Crews hang a crate under a drone by a sling whose four legs end in loops of 5 mm cord. Design the piece that takes one loop, 800 a year.

It goes under a level 16 mm tube; take the tube's axis as datum. The tube has an upright 4.5 mm hole, and above it sits a block with an M4 thread from 8 to 19.5 over the axis; nothing may stand out above that. The piece may hang down to 55 under the axis. The loop is put on by hand, with gloves, from the end toward which the tube runs.

The crate weighs 16 kg and feels 2.1 g at full thrust. If the sling hangs on two opposite corners only, one loop pulls with 170 N. Rain, dust, and cord that must not chafe.

An open hook is the quickest for gloved hands, but a slack loop could jump out over its small lip, 3.5 high. That is not safe for a crate in flight, so a sprung keeper of 1.5 stainless spring wire hangs in the arm over the mouth. It shuts against the inside of the lip and opens inward only; pushed open against the stem, it leaves at least 5.5 for the 5 mm cord. For the cord to lie under it, the throat is 6 deeper than an open hook's, with a lip 9.5 high; the hook then ends 44 under the axis, within the 55.

The keeper is a piece of its own: a bow 18 wide, with legs of 19 and 15.2 between the axes of bow and ends. The ends reach 2.5 into 1.6 holes in the arm's two flat faces, the longer leg's in the upper hole, and the legs are pressed together once they are in. The holes lie 3.5 apart in height and 1.5 along the tube, so the wire twists as it opens and springs back, like a climber's wire gate. Left free, the bow would stand 3 farther out, so it stays pressed on the lip. A push of 2 to 3 N opens it fully and bends the wire with some 530 MPa, a third of its strength.

The profile is milled from 12 mm thick 6061 and anodised. A saddle in its top fits the tube and stops the hook turning. One M4 x 35 screw goes up through stem and tube into the block. Its head sits in a 7.5 counterbore, 20 under the axis, so about 7 mm of thread hold.

The throat is 7.5 wide for the 5 mm cord, and the mouth over the lip is 10.5 high. The throat's inner corners have a radius of 2.5, the other corners of the profile 0.8. Sharp edges at the two flat faces would chafe the cord where it bends over them: along the seat, between stem and lip, it needs a radius of 5, its own thickness. A fillet of 5 would run on into the lip, which is only 2.5 thick, so the metal under the seat is a round bar of 10 instead, sunk 1 into either face and milled from both with a 4 mm ball cutter. The loop's two sides draw together below the hook, so the cord also bends a little round the bar's lower half. That has the same radius, down to a flat 9 under the seat; the cord would have to lean in by 53° to touch the flat's edges, far more than a loop does. All other edges at the flat faces are broken by 0.3 before anodising.

The stem is weakest beside the counterbore: 11 x 12 less the hole. 170 N acts 9.25 mm off its axis, which gives 7 MPa of bending and 2 of pull.

CAD program (build123d, mm):

```python
"""Load hook. The tube's axis is x; the hook hangs toward -y and opens toward +x."""

from build123d import *

DOWN = (Align.CENTER, Align.CENTER, Align.MAX)
CLEAR = {3: 3.4, 4: 4.5, 5: 5.5}  # clearance holes for M3, M4 and M5
BAR_D = 16
GUIDE_FOOT = 5.5
HOOK_T = 12
HOOK_STEM = 11
HOOK_REACH = 15.5
HOOK_DROP = 44
HOOK_ARM = 9
HOOK_LIP = (2.5, 9.5)  # high enough for the keeper to shut on it over the cord
HOOK_SEAT, HOOK_BORE = 20, 7.5  # its bolt's head lies in a counterbore
HOOK_ROUND = 5  # radius over which the cord bends
KEEPER_HOLES = [(7.5, -9.5, 1), (9, -13, -1)]  # x, y and face; they are offset, so that the wire keeper springs shut
KEEPER_HOLE_D, KEEPER_HOLE_DEPTH = 1.6, 3


def facing(at, out):
    """A place whose z points along out: a hole goes in against it, a screw's head lies on it."""
    return Plane(Vector(at), z_dir=Vector(out)).location


def sink(d, depth):
    Cylinder(d / 2, depth, align=DOWN, mode=Mode.SUBTRACT)


def hook_outline():
    back, throat, top = -HOOK_STEM / 2, HOOK_STEM / 2, -GUIDE_FOOT - 0.5
    roof, seat, lip = top - HOOK_ARM, HOOK_ARM - HOOK_DROP, HOOK_REACH - HOOK_LIP[0]
    hollows = [(lip, seat + 3), (throat, seat + 3), (throat, roof)]  # round_seat cuts the last 3 of the throat
    with BuildSketch() as outline:
        Polygon((back, top), (back, -HOOK_DROP), (HOOK_REACH, -HOOK_DROP), (HOOK_REACH, seat + HOOK_LIP[1]), (lip, seat + HOOK_LIP[1]),
            *hollows, (HOOK_REACH, roof), (HOOK_REACH, top), align=None)
        fillet([v for v in outline.vertices() if (v.X, v.Y) not in hollows], 0.8)
        fillet([v for v in outline.vertices() if (v.X, v.Y) == hollows[-1]], 2.5)
    return outline.sketch


def round_seat():
    """Carries the throat's floor round an axis along x, which leaves a round bar for the cord."""
    throat, lip, seat = HOOK_STEM / 2, HOOK_REACH - HOOK_LIP[0], HOOK_ARM - HOOK_DROP
    with BuildSketch() as floor:
        Polygon((throat, seat), (lip, seat), (lip, seat + 7), (throat, seat + 7), align=None)
        fillet(floor.vertices().group_by(Axis.Y)[0], 2.5)
    revolve(floor.sketch, Axis((0, seat - HOOK_ROUND, 0), (1, 0, 0)), mode=Mode.SUBTRACT)


with BuildPart() as hook:
    extrude(hook_outline(), amount=HOOK_T / 2, both=True)
    Cylinder(BAR_D / 2, 4 * HOOK_REACH, rotation=(0, 90, 0), mode=Mode.SUBTRACT)
    round_seat()
    with Locations(*[facing((x, y, side * HOOK_T / 2), (0, 0, side)) for x, y, side in KEEPER_HOLES]):
        sink(KEEPER_HOLE_D, KEEPER_HOLE_DEPTH)
    with Locations(facing((0, -HOOK_DROP, 0), (0, -1, 0))):
        sink(CLEAR[4], HOOK_DROP)
        sink(HOOK_BORE, HOOK_DROP - HOOK_SEAT)

result = hook.part
```
